Each rotor of a drone has two blades that swing on upright posts. Design the piece that keeps them on.

- The posts are 6 mm across and stand 11 mm either side of the shaft. A central boss is 8 mm across, with a 4 mm bore in which the shaft ends 2 mm below the top. Posts and boss end at the same height, 0.3 mm above the blades' eyes, which are 13 mm across.
- An M2.5 screw passes down through each post into the motor; its head is 4.7 mm across.
- Each blade lifts with 9 N at full thrust, at 5,400 rpm.
- The blades must stay free to swing, and the piece must not unbalance the rotor.
- Rain, sun and knocks from the dock's lid.
- 80,000 a year, four for each aircraft.

Lift presses each eye up against this piece, so it needs a flat flange over both posts, held down right there. The flange is 33 mm long, 11 mm wide and 1.3 mm thick, and rests on posts and boss. The screws clamp it to them and not to the eyes, so the 0.3 mm of play remains and the blades swing.

A 16 mm dome covers the middle and rises to 3.5 mm. It ends 0.65 mm short of the screw heads. A ring-shaped hollow underneath leaves walls of about 1.2 to 1.6 mm, close to the flange's 1.3 mm, so these cool evenly. A pillar 6 mm across stays in the centre and rests on the boss, round its bore. A solid pillar is more than twice as thick as the walls, so it cools last and can leave a sink mark in the dome or a void inside. This one is therefore cored from below, 3.4 mm across and 2.1 mm deep, with a little draft. That leaves 1.3 to 1.55 mm round the hole and 1.4 mm above it, and takes nothing from the seat on the boss, as the hole is narrower than the boss's 4 mm bore.

Glass-filled nylon is light, and tough enough for a spinning part that the lid may knock. The shape is the same after half a turn, which keeps it balanced. The mould simply opens upward, with the core forming the hollow and the pillar's hole.

CAD program (CadQuery, mm):

```python
"""Propeller cap, about the shaft's axis, with the posts along x; its underside, which rests on posts and boss, lies at z = 25."""

import cadquery as cq

BELL_Z = (16, 19.5)
HINGE_R = 11
HUB_WIDTH = 13
HUB_PLATE = 1.2
EYE_THICK = 4
HINGE_PLAY = 0.3
BLADE_Z = BELL_Z[1] + HUB_PLATE + (EYE_THICK + HINGE_PLAY) / 2
CAP_Z, CAP_THICK, CAP_DOME = BLADE_Z + (EYE_THICK + HINGE_PLAY) / 2, 1.3, (16, 3.5)
M25_CLEAR = 2.9


def turned(points):
    """A half section in r and z, revolved about z."""
    return cq.Workplane("XZ").polyline(points).close().revolve(360, (0, 0, 0), (0, 1, 0))


d, height = CAP_DOME
cap = (
    cq.Workplane("XY", origin=(0, 0, CAP_Z))
    .slot2D(2 * HINGE_R + HUB_WIDTH - 2, HUB_WIDTH - 2)
    .pushPoints([(HINGE_R, 0), (-HINGE_R, 0)])
    .circle(M25_CLEAR / 2)
    .extrude(CAP_THICK)
)
cap = cap.union(turned([(0, CAP_Z), (d / 2, CAP_Z), (d / 2 - 0.2, CAP_Z + height - 1.2), (d / 2 - 1.6, CAP_Z + height - 0.3), (3, CAP_Z + height), (0, CAP_Z + height)]))
cap = cap.cut(turned([(3, CAP_Z), (d / 2 - 1.4, CAP_Z), (d / 2 - 1.8, CAP_Z + height - 1.6), (3.2, CAP_Z + height - 1.4)]))
# The pillar's hole keeps its wall as thin as the dome's, and is narrower than the boss's bore
cap = cap.cut(turned([(0, CAP_Z), (1.7, CAP_Z), (1.65, CAP_Z + height - 1.4), (0, CAP_Z + height - 1.4)]))

result = cap
```
